A drone's battery is dropped in from above at every landing, often by gloved hands, and must find its contacts without loading them.

Datum: the pack's centre, on the upper deck's top face; y aft.
- Pack: 8.2 kg, 196 x 90 mm, with corner bumpers 198 x 96. Two ledges, 56 long and 9 proud of its ends in x, sit 38 above the deck.
- Its head, 140 wide, reaches y 78, with its underside at 20. The contact socket stands below it at y 66, 104 wide over its ears.
- The head has a latch hole at y 78, height 30, for a bought M8 x 1 plunger with 4 mm travel.
- The opening through both decks reaches x ±103.5 and y 53; the decks' outer faces are 64 apart.
- M4 nuts in the deck: (±112, −11), (±112, 41).
- The tank's back stands at y −58.
- Landing: 3 g. Rain and hosing must drain.
- 300 a year.

Guidance, support, latching and drainage all belong in one piece, so I mould it in glass-filled nylon. A collar rises 38 mm above the deck, and a 2 mm skirt runs down through both decks to keep the pack off their edges.

Six narrow ribs guide the case with 0.4 mm of play a side, which spares the contacts. The ribs have no draft on their crests, so the fit stays the same all the way down. Their tops are ramped and the rim flares, so the pack finds its way in.

The ledges rest on the rim. At 3 g they bring 8.2 x 9.81 x 3 = 241 N, and three 2.4 mm buttresses stand under each. Ears 3 mm thick take the four screws.

A bay behind the collar surrounds the head with about 1 mm a side. Both its rear corners are open for 9 mm above the deck, so water runs out. The latch boss, 14 mm across, is formed with a slide and tapped afterwards.

The model, in CadQuery:

```python
"""Battery holder."""

import math
import cadquery as cq

CLEAR = {3: 3.4, 4: 4.5, 5: 5.5, 6: 6.6, 8: 8.5}
DRAFT, DEEP_DRAFT = 1.5, 0.6  # the second on deep walls that guide or enclose
NOTCH = 30  # in glass-filled mouldings, an inside corner that turns by more degrees than this is rounded
ARM_Z = 360
DECK_T = 2
DECK_GAP = 60
FLOOR_Z, ROOF_Z = ARM_Z - DECK_GAP / 2, ARM_Z + DECK_GAP / 2  # the decks' inner faces
BELLY_Z, TOP_Z = FLOOR_Z - DECK_T, ROOF_Z + DECK_T  # their outer faces
EAR_W, EAR_T = 14, 3
BATTERY = (196, 90, 302)
BATTERY_Y = 146
HEAD_Z = 412
POCKET, POCKET_R, BAY, HOLDER_WALL, HOLDER_H, LATCH_Z = (199.4, 97.4), 3.7, (141.4, 224.7), 3, 38, 422  # the pocket at its foot; the bay takes the pack's head: its width and rear face
HOLDER_FLARE, HOLDER_COLLAR, HOLDER_SKIRT, HOLDER_EARS = (2, 6), 4, 2, [(112, 135), (112, 187)]
SCUPPER = (52, 9)  # both rear corners of the bay are open at the deck, from this x outward and so high: it holds no water at any tilt
HOLDER_FILLET, GUIDE_FILLET, GUIDE_RAMP = 1, 0.6, 10  # the radii in its outer corners and at the roots of its guide ribs; the height of their ramps
BUTTRESSES, BUTTRESS_T = (-22, 0, 22), 2.4  # ribs under the pack's ledges
GUIDE_X = 76
GUIDE_W = 1
GUIDE_PLAY = 0.4
LATCH_BOSS = (14, 15.3)
LEDGE = (214, 56, 8)


def cos(degrees):
    return math.cos(math.radians(degrees))


def tan(degrees):
    return math.tan(math.radians(degrees))


def both(half):
    """An outline that is symmetric about x = 0, from its right half."""
    return [*half, *((-x, y) for x, y in reversed(half))]


def rounded(width, length, r, z=0):
    return cq.Sketch().rect(width, length).vertices().fillet(r).moved(cq.Location((0, 0, z)))


def creases(body, least):
    """The edges where two faces meet in an inside corner, which turns by so many degrees at least."""
    solid, found = body.findSolid(), []
    for edge in solid.Edges():
        middle = edge.positionAt(0.5)
        normals = [face.normalAt(middle) for face in edge.ancestors(solid, "Face").Faces()]
        if len(normals) == 2 and edge.Length() > 0.01:
            a, b = normals
            if a.dot(b) < cos(least) and solid.isInside(middle + (a - b).normalized() * 0.1):
                found.append(edge)
    return found


SIDES = (1, -1)
SLEEVE_FOOT = BELLY_Z - 2
HOLDER_FOOT = SLEEVE_FOOT - TOP_Z
LATCH_SEAT = cq.Plane((0, BAY[1] + LATCH_BOSS[1] - BATTERY_Y, LATCH_Z - TOP_Z), (1, 0, 0), (0, 1, 0))


def pocket_plan(z, grow):
    """The battery's pocket, moved out by grow."""
    return rounded(POCKET[0] + 2 * grow, POCKET[1] + 2 * grow, POCKET_R + grow, z)


def drafted(low, high, grow):
    """A wall's body between two heights: it is the pocket's plan, moved out by grow at its foot, and widens upward."""
    sections = [pocket_plan(z, grow + (z - low) * tan(DEEP_DRAFT)) for z in (low, high)]
    return cq.Workplane().placeSketch(*sections).loft()


def guide_ribs():
    """The pack's case slides on their crests, which have no draft, between its bumpers."""
    seats = [((x, 0, HOLDER_FOOT), (0, side, 0), 1) for side in SIDES for x in (GUIDE_X, -GUIDE_X)]
    seats += [((0, 0, HOLDER_FOOT), (side, 0, 0), 0) for side in SIDES]
    foot, top = (GUIDE_W + 2 * (HOLDER_H - HOLDER_FLARE[1] - z) * tan(DEEP_DRAFT) for z in (HOLDER_FOOT, HOLDER_H))
    ribs = []
    for origin, outward, k in seats:
        crest, wall = BATTERY[k] / 2 + GUIDE_PLAY, POCKET[k] / 2 + 1.5
        ribs.append(
            cq.Workplane(cq.Plane(origin, outward, (0, 0, 1)))
            .center((crest + wall) / 2, 0)
            .rect(wall - crest, foot)
            .workplane(offset=HOLDER_H - HOLDER_FOOT)
            .rect(wall - crest, top)
            .loft()
        )
    return ribs


def is_root(edge):
    """Whether an upright edge of the pocket is one where a guide rib meets the wall."""
    c = edge.Center()
    upright = edge.Length() > HOLDER_H and abs(c.z - (HOLDER_FOOT + HOLDER_H) / 2) < 5
    on_long_wall = abs(c.y) > POCKET[1] / 2 and GUIDE_X - 3 < abs(c.x) < GUIDE_X + 3
    on_short_wall = abs(c.x) > POCKET[0] / 2 and abs(c.y) < 3
    return upright and (on_long_wall or on_short_wall)


def battery_pocket():
    """The room for the pack: ribs with rounded roots stand in it, and a funnel ramps their tops and flares the rim."""
    flare, flare_h = HOLDER_FLARE
    pocket = drafted(HOLDER_FOOT, HOLDER_H, 0)
    for rib in guide_ribs():
        pocket = pocket.cut(rib)
    pocket = pocket.edges().filter(is_root).fillet(GUIDE_FILLET)
    crests = rounded(*(size + 2 * GUIDE_PLAY - 0.2 for size in BATTERY[:2]), POCKET_R, HOLDER_H - flare_h - GUIDE_RAMP)
    funnel = (
        cq.Workplane()
        .placeSketch(crests, pocket_plan(HOLDER_H - flare_h, 1.2), pocket_plan(HOLDER_H, 1 + flare))
        .loft(ruled=True)
    )
    return pocket.union(funnel)


def scuppers():
    """The openings that drain the bay onto the deck."""
    (inner, height), front = SCUPPER, POCKET[1] / 2 + HOLDER_COLLAR + 1.5
    return cq.Workplane().pushPoints(both([(inner + 15, front + 15)])).rect(30, 30).extrude(height, taper=2 * DRAFT)


def holder_moulding():
    """A flared collar on a skirt that reaches down through both decks, with a drained bay for the pack's head and a boss for its latch."""
    back, opening = BAY[1] - BATTERY_Y, -HOLDER_FOOT * tan(DEEP_DRAFT)
    ears = [(x, y - BATTERY_Y) for x, y in both(HOLDER_EARS)]
    collar_plan = pocket_plan(0, opening + HOLDER_COLLAR)
    collar = cq.Workplane().placeSketch(collar_plan).extrude(HOLDER_H, taper=DEEP_DRAFT)
    low_collar = cq.Workplane().placeSketch(collar_plan).extrude(HEAD_Z - TOP_Z - 1, taper=DEEP_DRAFT)
    bay = (
        cq.Workplane(origin=(0, back / 2, 0))
        .placeSketch(rounded(BAY[0], back, 2))
        .extrude(HOLDER_H, taper=-DEEP_DRAFT)
        .cut(low_collar)
    )
    bay_walls = (
        cq.Workplane(origin=(0, (back + HOLDER_WALL) / 2, 0))
        .placeSketch(rounded(BAY[0] + 2 * HOLDER_WALL, back + HOLDER_WALL, 5))
        .extrude(HOLDER_H, taper=DEEP_DRAFT)
    )
    ear_plate = (
        cq.Workplane(origin=(0, (ears[0][1] + ears[1][1]) / 2, 0))
        .placeSketch(rounded(2 * ears[0][0] + EAR_W, ears[1][1] - ears[0][1] + EAR_W, 5))
        .extrude(EAR_T)
    )
    buttresses = (
        cq.Workplane()
        .pushPoints([(0, y) for y in BUTTRESSES])
        .rect(LEDGE[0] + 1, BUTTRESS_T)
        .extrude(HOLDER_H, taper=DEEP_DRAFT)
    )
    body = (
        drafted(HOLDER_FOOT, 0, HOLDER_SKIRT)
        .union(collar)
        .union(bay_walls)
        .union(ear_plate)
        .union(buttresses)
    )
    body = body.newObject(creases(body, NOTCH)).fillet(HOLDER_FILLET)
    boss = (
        cq.Workplane(LATCH_SEAT)
        .workplane(offset=1 - LATCH_BOSS[1])
        .circle((LATCH_BOSS[0] + 0.8) / 2)
        .extrude(LATCH_BOSS[1] - 1, taper=DRAFT)
    )
    ear_holes = cq.Workplane().pushPoints(ears).circle(CLEAR[4] / 2).extrude(EAR_T)
    return body.union(boss).cut(battery_pocket()).cut(bay).cut(scuppers()).cut(ear_holes)


latch_hole = cq.Workplane(LATCH_SEAT).circle(8 / 2).extrude(-(LATCH_BOSS[1] + 1))

result = holder_moulding().cut(latch_hole)
```
